A robot's cables cross its elbow joint through the middle of an oil-filled reducer. Design the tube that keeps cables and oil apart.

Datum is the reducer's mounting face, which is bolted flat against the lower arm; the arm's cable hole is 42 mm wide there. The carrier, which your tube stands still in, has a 45 mm bore up to 56 mm, with a recess 52 mm wide and 3 deep at the datum. From 56 to 71 mm a gear with a 45.1 mm bore spins round the tube at about 1,070 rpm. A lip seal for a 45 mm shaft sits from 74.5 to 82.5 mm in the elbow housing, which swings through 255° at up to 175°/s. Behind the seal the housing has a 48 mm hole to 88 mm. On one side it ends at 86 mm, where a motor's flange lies across its edge, 15.5 mm from the axis.

The cable bundle is about 13 mm thick and twists with the joint, so give it all the room you can. The tube mustn't be forced in: the main bearings would take the load. Quantity is 200 a year.

One outside diameter serves three neighbours: it slides into the carrier, clears the spinning gear and carries the seal. At 44.94 mm it goes into the 45 mm bore by hand, and retaining compound then holds and seals it. The gear keeps 0.08 mm of clearance all round.

A flange of 50 mm, 2.8 thick, drops into the recess and sets the depth. At 3 mm it would fill the recess to the brim: 0.1 mm too much thickness, or a film of compound under it, would hold the reducer off the arm. So its outer face lies 0.2 mm below the datum, and the tube is 84.8 mm long. The tube reaches 85 mm from the datum, so it ends 2.5 mm past the seal and stays inside the housing's hole, 1 mm short of the motor.

The bore is 38 mm, nearly three times the bundle's thickness, and leaves a wall of 3.5 mm. The edges are chamfered by 1 mm, which spares the cables. For the seal this would be too steep and too short: the tube meets the lip out of sight, and a 45 mm shaft wants a lead-in of 15 to 30° down to about 41.5 mm, where such a chamfer has 45° down to 42.9 mm. So the outside of the far end has a chamfer of 30° over 3 mm, down to 41.5 mm, with its edges rounded. It begins at 82 mm, clear of the lip, which runs at about 77 mm.

The seal would wear a groove in soft steel. The tube is turned from C45, induction-hardened where the lip runs, and plunge-ground outside.

The part in FreeCAD (millimetres):

```python
"""Elbow cable tube."""

import math
import FreeCAD as App
import Part
from FreeCAD import Vector

SLIP = 0.03
REDUCER_3_HOLLOW = 45


def on_arc(centre, radius, angle):
    """The point at an angle (degrees from the radial direction towards z) of an arc in the XZ plane."""
    a = math.radians(angle)
    return centre + Vector(radius * math.cos(a), 0, radius * math.sin(a))


def arc(centre, radius, start, end):
    """The edge of an arc in the XZ plane between two angles."""
    return Part.Arc(*[on_arc(centre, radius, a) for a in (start, (start + end) / 2, end)]).toShape()


FLANGE_GAP = 0.2  # the flange's outer face lies so far below the datum
TUBE_R, FAR_END = REDUCER_3_HOLLOW / 2 - SLIP, 85
FLANGE_R, BORE_R, FLANGE_TOP = 50 / 2, 38 / 2, 3
EDGE = 1  # chamfers of the flange and the bore

# 30 degrees over 3 mm, with rounded edges, so that the tube slides through the lip seal
TIP_R = TUBE_R - 3 * math.tan(math.radians(30))
low_centre = Vector(TUBE_R - 1, 0, FAR_END - 3 - math.tan(math.radians(15)))
high_centre = Vector(TIP_R - 0.5 * math.tan(math.radians(30)), 0, FAR_END - 0.5)
SEAL_LEAD_IN = [
    arc(low_centre, 1, 0, 30),
    Part.LineSegment(on_arc(low_centre, 1, 30), on_arc(high_centre, 0.5, 30)).toShape(),
    arc(high_centre, 0.5, 30, 90),
]

# From the far face down the bore, round the flange and back up the tube
rest = Part.makePolygon([
    on_arc(high_centre, 0.5, 90),
    Vector(BORE_R + EDGE, 0, FAR_END),
    Vector(BORE_R, 0, FAR_END - EDGE),
    Vector(BORE_R, 0, FLANGE_GAP + EDGE),
    Vector(BORE_R + EDGE, 0, FLANGE_GAP),
    Vector(FLANGE_R - EDGE, 0, FLANGE_GAP),
    Vector(FLANGE_R, 0, FLANGE_GAP + EDGE),
    Vector(FLANGE_R, 0, FLANGE_TOP - EDGE),
    Vector(FLANGE_R - EDGE, 0, FLANGE_TOP),
    Vector(TUBE_R, 0, FLANGE_TOP),
    on_arc(low_centre, 1, 0),
])
CABLE_TUBE_3_BLANK = Part.Face(Part.Wire(SEAL_LEAD_IN + rest.Edges))

result = CABLE_TUBE_3_BLANK.revolve(Vector(0, 0, 0), Vector(0, 0, 1), 360)
Part.show(result)
```
